A vacuum pump's fixed vane discs are stacked around its rotor. This part sets the distance between two discs and holds them. Heights are in mm from the top of the lower disc.

- Discs: 0.5 thick, 106.8 outside, rim starting at 100.8. Each is two loose halves that could slide outward.
- Next disc: its underside is at 9.5.
- Piece below: a round register, 106.9 across, from -0.5 down to a shoulder at -2.3.
- Piece above: a skirt of 107 bore, reaching down to 8.0 round the upper disc.
- Rotor blades: 100 over the tips, 60,000 rpm. A shock can move them an estimated 0.42 sideways.
- Housing: 110 bore, lowered over the finished stack.
- The stack is clamped from the top, and the clamping force must pass through the discs' rims.
- High vacuum, 100 °C bake-out.
- Three per pump, so 4,500 a year.

Loose half discs need holding in two directions: clamped flat, and kept from sliding apart. One turned ring does both.

Its lower edge is a skirt, 2 mm deep with a 107 mm bore. It surrounds the disc, so the halves cannot move out, and reaches on over the piece below, which centres the ring. The top repeats that piece's register, 106.9 mm across and 1.8 mm high, for the next skirt. A skirt covers only 1.5 mm of a register, so 0.3 mm stays open at the shoulder. Without that gap the rings could meet first and leave the discs loose.

The total height is 11.5 mm: 9.5 between the discs, plus the skirt. The 102 mm bore leaves 1 mm at the blade tips, against 0.42 mm of movement. At 109.8 mm outside, the housing slides over with 0.1 mm a side.

I turn it from 6061-T6 tube. Skirt, seat and bore are cut in one chucking, so that they run true to one another.

The model, in CadQuery:

```python
"""Tall spacer, skirt down. Z = 0 is the skirt's lower edge, 2 mm below the top of the lower disc."""

import cadquery as cq

NEST_PLAY = 0.1
STACK_PLAY = 0.2
STACK_D = 110
INLET_D = 102
NEST_D, SKIRT_H, NEST_H = 107, 2, 1.8  # each spacer's skirt goes over the stator halves and centres on the piece below
SHEET = 0.5
UPPER_PITCH = 10
SPACER_D = STACK_D - STACK_PLAY
TALL_H = SKIRT_H + UPPER_PITCH - SHEET

result = (
    cq.Workplane("XY")
    .circle(SPACER_D / 2)
    .extrude(TALL_H - NEST_H)
    .faces("<Z").edges().chamfer(0.2)
    .faces(">Z").edges().chamfer(0.3)
    .faces(">Z").workplane()
    .circle((NEST_D - NEST_PLAY) / 2)
    .extrude(NEST_H)
    .faces(">Z").edges().chamfer(0.2)
    .faces(">Z").workplane()
    .hole(INLET_D)
    .faces("<Z").workplane()
    .hole(NEST_D, SKIRT_H)
    .faces("<Z").edges(cq.selectors.RadiusNthSelector(0)).chamfer(0.4)
)
```
